This piston turns coolant pressure of up to 8 bar into a push on a rod, in an oval bore of 26 x 22 mm, with 300 needed a year. Heights count from its lower face: a flat stop meets it from above at 7 mm, around an oval recess of 22.1 x 18.1 mm that is free up to 14.2 mm; after 6.9 mm of downward travel it lands on a shoulder round a 24 x 18 mm opening. From below, a coil spring (15.5 mm outside, 11.7 mm inside) pushes up with 79 to 128 N at 12.7 mm, and inside it a 5.96 mm rod with an M3 thread in its end reaches 7.9 mm, while at full travel a fixed 11 mm boss rises to 4.6 mm.

The spring needs more length than a flat piston leaves, so the middle rises as a hollow dome into the recess above. I mill it from 7075.

The oval body is 7 mm thick and has 0.05 mm of play a side. Its groove takes a 2 mm O-ring, squeezed by 17%. The dome is 17.8 mm across and 13.9 mm high, 0.3 mm short of the recess's roof. Its 16.2 mm pocket clears the spring, and the crown above is 1.2 mm thick.

A 9.6 mm hub hangs inside the spring. It starts at 5.4 mm, so it stays 0.8 mm above the fixed boss. A 6 mm seat, 2.5 mm deep, centres the rod. An M3 screw pulls the rod in, and its head sits with a bonded seal in a recess 4.2 mm deep, just below the crown. The 1.8 mm web between recess and seat passes the push to the rod.

CAD program (CadQuery, mm):

```python
"""Piston."""

import cadquery as cq

M3_CLEAR = 3.4
LEAD = 0.3  # lead-in of bores and spigots
ROD_BORE = 6
BORE = (26, 22)
PISTON_T = 7
PISTON_PLAY = 0.1
PISTON_GLAND = 1.65
PISTON_GROOVE_W = 2.65
PISTON_H, DOME_D, CROWN_T, SKIRT_EDGE = 13.9, 17.8, 1.2, 0.6
PISTON_POCKET_D, PISTON_HUB_D, PISTON_HUB_Z = 16.2, 9.6, 5.4
ROD_SEAT_DEPTH, PISTON_HEAD_BORE, PISTON_HEAD_DEPTH = 2.5, 7.6, 4.2
PISTON_POCKET_DEPTH = PISTON_H - CROWN_T


def oval(size, z, shrink=0):
    return cq.Workplane("XY", origin=(0, 0, z)).slot2D(size[0] - shrink, size[1] - shrink)


groove_z = (PISTON_T - PISTON_GROOVE_W) / 2
groove = (
    oval(BORE, groove_z)
    .extrude(PISTON_GROOVE_W)
    .cut(oval(BORE, groove_z, 2 * PISTON_GLAND).extrude(PISTON_GROOVE_W))
)
dome = (
    cq.Workplane("XY")
    .circle(DOME_D / 2)
    .extrude(PISTON_H)
    .faces(">Z")
    .edges()
    .chamfer(LEAD)
)
piston = (
    oval(BORE, 0, PISTON_PLAY)
    .extrude(PISTON_T)
    .faces("<Z")
    .edges()
    .chamfer(LEAD)
    .faces(">Z")
    .edges()
    .chamfer(SKIRT_EDGE)
    .cut(groove)
    .union(dome)
)

# Spring pocket, and the hub that hangs in it
pocket = cq.Workplane("XY").circle(PISTON_POCKET_D / 2).extrude(PISTON_POCKET_DEPTH)
hub = (
    cq.Workplane("XY", origin=(0, 0, PISTON_HUB_Z))
    .circle(PISTON_HUB_D / 2)
    .extrude(PISTON_H - PISTON_HUB_Z)
    .faces("<Z")
    .workplane()
    .hole(ROD_BORE, ROD_SEAT_DEPTH)
    .faces("<Z")
    .edges(cq.selectors.RadiusNthSelector(0))
    .chamfer(LEAD)
)
piston = (
    piston.cut(pocket)
    .union(hub)
    .faces(">Z")
    .workplane(origin=(0, 0, PISTON_H))
    .cboreHole(M3_CLEAR, PISTON_HEAD_BORE, PISTON_HEAD_DEPTH)
)

result = piston
```
